- Lower rail of a guard wall, one on each side of an opening. Lengths run from its inner end, heights from the floor.
- Uprights: two, 95 wide, stand on it at 0 and 775 mm; their feet are at 160 mm.
- Corner post: begins at 1,550 mm. A joining plate needs M6 points 45 mm before it, at 97 and 123 mm high, on the outer face.
- Floor frame: meets the inner face, 60 mm in from the outer one. Its angle needs M6 points at 84 mm along, 82 and 108 high.
- Two spare pairs of M6 points for the customer's fittings.
- Load: 1 kN leaning on the wall.
- Hosed floor; 80 a year.

Stainless box section needs little more than sawing, drilling and two end plates, gives the uprights a flat seat and, once its ends and holes are closed, leaves no channel to hold water. I take 60 x 100 x 3 mm, 1,550 long. Its depth fits the floor frame, and its lower edge stays 60 mm above the floor, so the hose reaches underneath.

Held at its two joints, 1,421 mm apart, the rail carries 1 kN at mid-span with about 355 N m. That is some 19 MPa, and the rail bends by about 0.5 mm, so strength and stiffness are ample, and the 3 mm wall is there for welding and fixings.

A 3 mm wall is too thin for threads, so every M6 point is a 9 mm hole for a rivet nut. The spare pairs are at 660 and 960 mm.

Each hole is drilled in both upright walls. The same rail then serves left and right, simply turned round, and one drilling jig does for both.

Only sawn and drilled, the rail would let hose water in at both ends and at every hole without a nut, which is at least eight of the sixteen. So a 3 mm plate closes each end, welded in flush all round, and all sixteen holes get closed-end rivet nuts, with sealant under their heads. The nuts go in after the welding, which the open holes vent.

CAD program (CadQuery, mm):

```python
"""Rear bottom rail. It lies along z, with y up: its inner end is at z = 340, and y = 0 is 110 above the floor."""

import cadquery as cq

RIVET_NUT = {5: (7, 18, 4, 13), 6: (9, 21, 5, 16)}  # closed end: diameter, length, start and end of the thread

HALF_WIDTH = 1980
CORNER_POST = 90
OPENING_WIDTH = 680
PANEL_BOTTOM = 160
RAIL_DEPTH = 60
GUARD_SHEET = 3
BOTTOM_RAIL = 100
REAR_END = HALF_WIDTH - CORNER_POST
SPARE_HOLES = {"rear top": (245, 1000), "rear bottom": (1000, 1300), "side bottom": range(375, 1876, 500)}  # along the rails, for a line's own fittings
SPINE_HALF = 390
CLEAT_HOLE = 34
CLEAT_Z = 95
CLEAT_ROWS = (-13, 13)
FISH_HEIGHT = PANEL_BOTTOM - BOTTOM_RAIL / 2


def rounded_bar(width, height, radius, z0, z1):
    return (
        cq.Workplane("XY", origin=(0, 0, z0))
        .box(width, height, z1 - z0, centered=(True, True, False))
        .edges("|Z")
        .fillet(radius)
    )


NUT_HOLE = RIVET_NUT[6][0]  # walls of 2 to 4 mm are too thin for a thread, and take rivet nuts


def cross_holes(half_width, points):
    """For rivet nuts in the upright walls of a tube, at (height, place along it); a piece that serves both sides of the cell has them in both."""
    return cq.Workplane("YZ").pushPoints(points).circle(NUT_HOLE / 2).extrude(half_width, both=True)


CLEAT_LEVELS = [CLEAT_Z + z - FISH_HEIGHT for z in CLEAT_ROWS]


def make_rear_bottom_rail():
    """Plates close its ends, and closed-end rivet nuts all its holes, against hose water."""
    rail = rounded_bar(RAIL_DEPTH, BOTTOM_RAIL, 1.5 * GUARD_SHEET, OPENING_WIDTH / 2, REAR_END)
    # end plates, welded in flush
    hollow = rounded_bar(
        RAIL_DEPTH - 2 * GUARD_SHEET,
        BOTTOM_RAIL - 2 * GUARD_SHEET,
        0.5 * GUARD_SHEET,
        OPENING_WIDTH / 2 + GUARD_SHEET,
        REAR_END - GUARD_SHEET,
    )
    points = [(z, SPINE_HALF + CLEAT_HOLE) for z in CLEAT_LEVELS]
    points += [(z, x) for x in (*SPARE_HOLES["rear bottom"], REAR_END - CORNER_POST / 2) for z in CLEAT_ROWS]
    return rail.cut(hollow).cut(cross_holes(RAIL_DEPTH / 2, points))


result = make_rear_bottom_rail()
```
